Bolted on a bracket, this is the fixed guide on which a microscope's stage plate slides 23 mm back and 32 mm forward. Taking the optical axis and the bracket's top as datum, the plate reaches from 63 mm in front to 69 mm behind, and its 60 degree dovetail groove, with an adjustable gib at the left, is 89 mm wide at its roof, 6 mm up; the bracket starts 42 mm behind, with M4 threads 21 mm either side at 50 and 62 mm; a 34 mm condenser, adjustable by 0.8 mm each way, comes up through the middle, and from below are screwed on a rack (M3, 36 mm right, 16 and 58 mm behind), a vernier (M2.5, 30 and 37 mm left, 16 mm in front) and a stop screw (M3, 33 mm left, 10 mm behind). It carries at most 25 N; 2,000 a year.

The groove leaves 6 mm of height, and the base fills it but for 0.01 mm of grease. That is strong enough: with the load 32 mm in front of the axis, 25 x 74 = 1,850 N mm bends it at the bracket's edge, or 1,850 / (82 x 6² / 6) = 4 MPa.

It is 132 mm long, like the plate, so at least 100 mm stay engaged at the forward end of travel. The flanks stop 1 mm below the top in an upright edge, as a sharp one would chip and wear.

The plate slides right over the top, so the four M4 screws are countersunk. The other holes are threaded right through. The stop screw comes from below, and its tip stands out above to run in a groove of the plate. A 38 mm hole leaves the condenser 2 mm all round, or 1.2 when it is set fully aside.

I mill it from 6061-T6 plate with a dovetail cutter and hard anodise it for the sliding faces.

The part in OpenSCAD (millimetres):

```openscad
// Stage base. The optical axis is Z, +X is right and +Y is behind; the bracket's top is at z = 161.5.

$fn = 96;

eps = 0.5;
FILM = 0.01;
BEVEL = tan(30);  // all dovetails are 60 degrees
STAGE_Y = [-63, 69];
BED_W = 89;
BED_Z = [161.5, 167.5];
Y_STOP = [-33, 10];
VERNIER_Y = -16;

BRACKET_TOP = [for (x = [-21, 21], y = [50, 62]) [x, y]];  // M4
BED_RACK = [for (y = [16, 58]) [36, y]];  // M3
BED_VERNIER = [for (x = [-30, -37]) [x, VERNIER_Y]];  // M2.5
BED_STOP = [Y_STOP];  // M3

top = BED_Z[1] - FILM;
edge = BED_W / 2 - FILM;

// The whole outline from its right half.
function mirrored(points) = concat(
    points,
    [for (i = [len(points) - 1 : -1 : 0]) [-points[i][0], points[i][1]]]
);

// Holes right through the bed.
module drill(d, points) {
    for (p = points)
        translate([p[0], p[1], BED_Z[0] - eps])
            cylinder(d = d, h = top - BED_Z[0] + 2 * eps);
}

// Clearance holes through the bed, with 90 degree countersinks in its top.
module drill_countersunk(d, countersink, points) {
    sink = (countersink - d) / 2;
    for (p = points)
        translate([p[0], p[1], top])
            rotate_extrude()
                polygon([
                    [0, eps],
                    [countersink / 2, eps],
                    [countersink / 2, 0],
                    [d / 2, -sink],
                    [d / 2, BED_Z[0] - top - eps],
                    [0, BED_Z[0] - top - eps]
                ]);
}

module base() {
    difference() {
        translate([0, STAGE_Y[1], 0])
            rotate([90, 0, 0])
                linear_extrude(STAGE_Y[1] - STAGE_Y[0])
                    polygon(mirrored([
                        [edge - 6 * BEVEL, BED_Z[0]],
                        [edge - BEVEL, BED_Z[1] - 1],
                        [edge - BEVEL, top]
                    ]));
        drill(38, [[0, 0]]);
        drill_countersunk(4.4, 9.4, BRACKET_TOP);
        drill(3, BED_RACK);
        drill(2.5, BED_VERNIER);
        drill(3, BED_STOP);
    }
}

base();
```
